This roller carries a rubber track whose guide horns, 68 mm across and 20 mm high, run round its middle while the track's flat inner face rolls on either side. It turns on two bearings of 62 mm outside diameter and 16 mm width, their inner rings starting 43 mm from the roller's middle and their outer rings 0.2 mm nearer to it for end float, each behind a 62 × 10 mm cassette seal; the caps outside them stand 141 mm apart. If the machine teeters on a stump, one roller takes 24.5 kN. Above some of them, along the direction of travel, lies a 100 mm coil spring with its axis 93 mm above the roller's; it can sink by 4.4 mm. The rubber yields about 1 mm under load. Grit, mud and wire are constant. Sixteen per machine make 1,920 a year.

Two flanges carry the track and a waist lets the horns through, so the roller is a plain turned shape. I take C45 billet for wear on the flanges.

The flanges are 110 mm across. The waist is 72 mm long, 2 mm clear of the horns at each side, and 66 mm in diameter. That is 22 mm deep, so the horns still clear its floor by 1 mm when the rubber has yielded.

Each end has one 61.98 mm seat for both bearing and seal. It grips the ring by 0.02 mm, as a turning outer ring needs, and ends at a shoulder left by the 52 mm through bore.

The spring would pass square flange edges at 2.3 mm and could touch them when it sinks. A 5 mm chamfer on the inner edges opens that gap to 5.9 mm.

The part in CadQuery (millimetres):

```python
"""Roller."""

import cadquery as cq

roller_r, roller_waist_r, roller_waist = 55, 33, 72
roller_chamfer = 5  # of the flanges' inner edges, which clear the coil spring above even when it has sunk
wheel_width, wheel_bore = 140, 52
bearing_outside = 62
bearing_y = 43
end_float = 0.2
bearing_grip = 0.02


def mirrored(half):
    """A lathe profile (r, z) from its upper half."""
    return half + [(r, -z) for r, z in half[::-1]]


def bearing_seats():
    """The upper half of a wheel's bore: a shoulder for the outer ring, the seat of ring and seal, and its lead-in."""
    r, end, shoulder = (bearing_outside - bearing_grip) / 2, wheel_width / 2, bearing_y - end_float
    return [(wheel_bore / 2, shoulder), (r, shoulder), (r, end - 1), (r + 1, end)]


def make_roller():
    end, waist = wheel_width / 2, roller_waist / 2
    half = bearing_seats() + [
        (roller_r - 2, end),
        (roller_r, end - 2),
        (roller_r, waist + roller_chamfer),
        (roller_r - roller_chamfer, waist),
        (roller_waist_r, waist),
    ]
    return cq.Workplane("XZ").polyline(mirrored(half)).close().revolve(360, (0, 0, 0), (0, 1, 0))


result = make_roller()
```
